- One-piece wing of a 29 g toy aeroplane that flies at 5 m/s. Design for 3 g. Span limit 380 mm.
- Datum: root leading edge on the centreline, at the underside. x aft, y outboard, z up.
- The belly gives a flat seat 142 long, 42 wide at most and 28 at the rear, with sockets for 4 mm pegs, 3 deep, at x 11, y ±13.5. Outboard of it the underside rises 2°. The fuselage top closes over the root.
- Battery, 17 wide and 6.5 thick: x -11 to 16, underside at z 3.2.
- Ailerons, 2 thick and flush with the underside, swing ±20° on lines through x 50, y ±107, swept forward 9.5°. They reach 67 to 71 inboard and 57 to 63 outboard of that point, and are 28 to 22 wide. At that point each carries a horn, whose lip, 6 wide and 0.6 thick, lies against its leading edge.
- Actuator jaws, 3.4 x 9.4 and 4.4 tall, enter from below at x 23.4, y ±102.5. Their two 0.25 mm leads run to the centre.
- 50,000 a year. No trimming by hand.

Low mass decides the material: expanded polypropylene at 35 g a litre, bead moulded and parted along the underside, so pegs, pockets and lead grooves come out finished.

About 2.7 dm² carries 0.28 N at 5 m/s with a lift coefficient of 0.7. The root is 11 mm thick and runs aft as a fairing to fill the seat. Panels taper in chord and thickness, but the trailing edge stays above 3 mm, and so does the tip up to its last millimetre, which thins to 2.7, so that the beads fill them.

The battery needs a tray, and a second hollow behind it saves foam. Between them I leave a rib about 9 mm wide and high. At 3 g the centre bending is 0.43 N x 66 mm = 28 N mm, about 0.2 MPa on the rib alone. The floors and the solid part behind the hollow share it, which leaves about 0.1.

The edge ahead of each aileron is bevelled 28°, which leaves about 1 mm at full up throw, and 0.4 mm at the horn's lip. Jaw pockets are 4.5 mm deep and bedded in glue. The wing is only about 6.2 mm thick there, which alone would leave a roof of 1.5 to 1.9 mm, too thin for the beads to fill. So the upper surface has a pad over each pocket, 10 x 16 and flat on top, 7.5 mm above the underside, which brings the roof to 3 mm. The pads stand 1 to 2 mm out of the wing, their sides lean in 30°, and the two weigh 0.02 g. A groove 1.6 mm square takes each pair of leads.

The model, in CadQuery:

```python
"""Wing."""

import math
import cadquery as cq

DRAFT = 2
LAP = 1.5  # lofts run this far past the face that trims them
PEG_D = 4
PEG_H = 3
PEG_TAPER = 0.45
SPAN = 345
DIHEDRAL = 2
WING_SEAT = 21  # half width that lies flat on the belly
WING_ROWS = [(0, 0, 142, 11, 3.2, 1.2), (13, 0, 142, 11, 3.2, 1.2), (21, 0.3, 131, 10.8, 3.2, 1.35), (30, 1.1, 111, 8.6, 3.2, 2), (41, 2, 89, 7, 3.3, 4.4),
             (60, 3.6, 85, 6.8, 3.3, 4.4), (116, 8, 73, 6.4, 3.2, 3.4), (130, 9.6, 70, 5.8, 3.2, 3.4), (141, 12.6, 68, 5, 3.2, 3.4), (151, 19.4, 66, 4.3, 3.2, 3.4),
             (158, 28.6, 64, 3.8, 3.2, 3.4), (162.6, 36.6, 63, 3.6, 3.2, 3.4)]  # edges 3 thick
WING_FOIL = [(0, 0.24), (0.014, 0.48), (0.065, 0.7), (0.16, 0.88), (0.32, 1), (0.45, 0.985), (0.6, 0.83), (0.8, 0.45), (1, 0)]
WING_PEG_AT = (11, 13.5)  # one on each side of the centreline
CELL_TRAY, WING_HOLLOW = (-4, 16.4, 8.8, 3.2), (26, 98, 12, 3.2)  # inside the fuselage; the cell sets the balance
LEAD_GROOVE = 1.6
HINGE_AT, HINGE_SWEEP = (50, 107), 9.5  # where the horn stands, on the wing
HINGE_GAP, HINGE_BEVEL = 1, 28
AILERON = [(0.5, -66.5), (28.5, -71), (22.5, 62.9), (0.5, 57)]  # aft, outboard
AILERON_END_GAP = 1.2
FIN_T = 2
JAW_T, JAW_L, JAW_W = 0.7, 4.4, 9.4
JAW_ROOF, PAD_L, PAD_W, PAD_SLOPE = 3, 10, 16, 30  # the beads need so much foam over the jaws' pockets
LEAD_HOLE_Y = -3.2
ACTUATOR_X = -27  # ahead of the aileron's hinge
SIDES = {"left": -1, "right": 1}


def spot(frame, *point):
    """A point given in a frame, seen from outside it."""
    return (frame * cq.Location(cq.Vector(*point))).toTuple()[0]


def rise(y):
    """Height of the wing's underside, from its dihedral."""
    return (abs(y) - WING_SEAT) * math.tan(math.radians(DIHEDRAL))


def turned(point, axis, angle):
    return cq.Location(cq.Vector(*point), cq.Vector(*axis), angle)


def hinge(side):
    """The frame of an aileron's hinge on the wing."""
    x, y = HINGE_AT
    return (turned((x, side * y, rise(y)), (1, 0, 0), side * DIHEDRAL)
            * turned((0, 0, 0), (0, 0, 1), side * HINGE_SWEEP)
            * turned((0, 0, 0), (1, 0, 0), 90))


def even(rows, count):
    """Rows at even steps, on curves that pass through the given ones and never overshoot them."""
    steps = [math.hypot(b[0] - a[0], 2 * max(abs(v - u) for u, v in zip(a[1:], b[1:]))) ** 0.7 for a, b in zip(rows, rows[1:])]
    rates = [[(v - u) / h for u, v in zip(a, b)] for a, b, h in zip(rows, rows[1:], steps)]
    slopes = [rates[0], *([2 * p * q / (p + q) if p * q > 0 else 0 for p, q in zip(a, b)] for a, b in zip(rates, rates[1:])), rates[-1]]
    out = []
    for i in range(count):
        s, k = i * sum(steps) / (count - 1), 0
        while k < len(steps) - 1 and s > steps[k]:
            s, k = s - steps[k], k + 1
        t, h = s / steps[k], steps[k]
        out.append([(1 + 2 * t) * (1 - t) ** 2 * a + t * (1 - t) ** 2 * h * p + t * t * (3 - 2 * t) * b + t * t * (t - 1) * h * q
                    for a, b, p, q in zip(rows[k], rows[k + 1], slopes[k], slopes[k + 1])])
    return out


def tip_to_tip(rows, count):
    """The rows of a right half, with those of the left before them."""
    right = even(rows, count)
    return [(-row[0], *row[1:]) for row in right[:0:-1]] + right


def closed(curve, *corners):
    """A section: a smooth curve through points, closed by straight lines over the corners."""
    points = [cq.Vector(*p) for p in curve]
    ends = [points[-1], *(cq.Vector(*p) for p in corners), points[0]]
    spline = cq.Edge.makeSpline(points, parameters=[float(i) for i in range(len(points))])
    return cq.Wire.assembleEdges([spline, *(cq.Edge.makeLine(a, b) for a, b in zip(ends, ends[1:]))])


def aerofoil(row, foil, under, heel=0.15):
    """The section of a wing or tailplane whose underside lies at that height. heel: how far its trailing face leans out at the foot."""
    y, nose, tail, thick, edge, sag = row
    crest = max(foil, key=lambda p: p[1])[0]
    top = [(nose + (tail - nose) * u, y, under + (edge + (thick - edge) * v ** sag if u > crest else thick * v)) for u, v in foil]
    return closed(top, (tail + heel, y, under - LAP), (nose - 0.15, y, under - LAP))


def pocket(x0, x1, half, floor, mouth, y=0, corner=1, draft=DRAFT):
    """A drafted pocket with round corners, sized at its floor."""
    more = 2 * abs(mouth - floor) * math.tan(math.radians(draft))
    foot = cq.Sketch().rect(x1 - x0, 2 * half).vertices().fillet(corner)
    rim = cq.Sketch().rect(x1 - x0 + more, 2 * half + more).vertices().fillet(corner + more / 2)
    x = (x0 + x1) / 2
    return (
        cq.Workplane("XY")
        .placeSketch(foot.moved(cq.Location(cq.Vector(x, y, floor))), rim.moved(cq.Location(cq.Vector(x, y, mouth))))
        .loft(ruled=True)
    )


def peg(at, up, play=0):
    """A tapered locating peg, or with play its socket, that stands on a face at that point."""
    return cq.Solid.makeCone(PEG_D / 2 + PEG_TAPER + play, PEG_D / 2 + play, PEG_H + LAP + 3 * play,
                             cq.Vector(*at) - cq.Vector(0, 0, up * LAP), cq.Vector(0, 0, up))


def wing_pegs(play=0):
    x, y = WING_PEG_AT
    return [peg((x, side * y, 0), -1, play) for side in SIDES.values()]


def wing_skin():
    """Both halves, with the notches and bevelled edges that the ailerons hang in."""
    # the notch is drawn in the right hinge's frame, whose z points inboard
    root = AILERON_END_GAP - AILERON[0][1]
    rake = (AILERON[0][1] - AILERON[1][1]) / (AILERON[1][0] - AILERON[0][0])
    sections = []
    for y in (-3, 12):
        x = -HINGE_GAP / 2 - y * math.tan(math.radians(HINGE_BEVEL))
        outline = [(x, -80), (50, -80), (50, root + 50 * rake + y / 10), (x, root + x * rake + y / 10)]
        sections.append(cq.Wire.makePolygon([cq.Vector(u, y, v) for u, v in outline], close=True))
    right = cq.Solid.makeLoft(sections, True).moved(hinge(1))
    skin = cq.Solid.makeLoft([aerofoil(row, WING_FOIL, max(rise(row[0]), 0)) for row in tip_to_tip(WING_ROWS, 31)])
    return cq.Workplane(obj=skin).cut(right).cut(right.mirror("XZ"))


def under_wing():
    """All that lies under the wing's flat seat and its two rising panels."""
    far = SPAN / 2 + 30
    return (
        cq.Workplane("YZ", origin=(-30, 0, 0))
        .polyline([(far, rise(far)), (WING_SEAT, 0), (-WING_SEAT, 0), (-far, rise(far)), (-far, -30), (far, -30)])
        .close()
        .extrude(210)
    )


def wing_pockets():
    """For the actuators' jaws, which are bedded in glue, and the grooves of their leads."""
    half = FIN_T / 2 + JAW_T
    x, y, _ = spot(hinge(1), ACTUATOR_X + LEAD_HOLE_Y, 0, -1)
    jaws = pocket(-half, half, JAW_W / 2, JAW_L + 0.1, -1, corner=0.2).val()
    return (
        cq.Workplane("YZ", origin=(x - LEAD_GROOVE / 2, 0, 0))
        .polyline([(2, -1), (y, -1), (y, rise(y) + LEAD_GROOVE), (WING_SEAT, LEAD_GROOVE), (2, LEAD_GROOVE)])
        .close()
        .extrude(LEAD_GROOVE)
        .union(cq.Workplane(obj=jaws.moved(hinge(1) * turned((ACTUATOR_X, 0, 0), (1, 0, 0), -90))))
        .mirror("XZ", union=True)
    )


def jaw_pads():
    """On the upper surface, flat on top: they thicken the roof over the jaws' pockets."""
    pad = pocket(-PAD_L / 2, PAD_L / 2, PAD_W / 2, JAW_L + 0.1 + JAW_ROOF, JAW_L, draft=PAD_SLOPE).val()
    right = pad.moved(hinge(1) * turned((ACTUATOR_X, 0, 0), (1, 0, 0), -90))
    return cq.Workplane(obj=right).mirror("XZ", union=True)


def wing_trays():
    """Open upward, with a rib between them that carries the wing's bending."""
    return [pocket(*tray, 13) for tray in (CELL_TRAY, WING_HOLLOW)]


wing = wing_skin().union(jaw_pads())
for tray in wing_trays():
    wing = wing.cut(tray)
wing = wing.cut(under_wing())
for pin in wing_pegs():
    wing = wing.union(cq.Workplane(obj=pin))
wing = wing.cut(wing_pockets())

result = wing
```
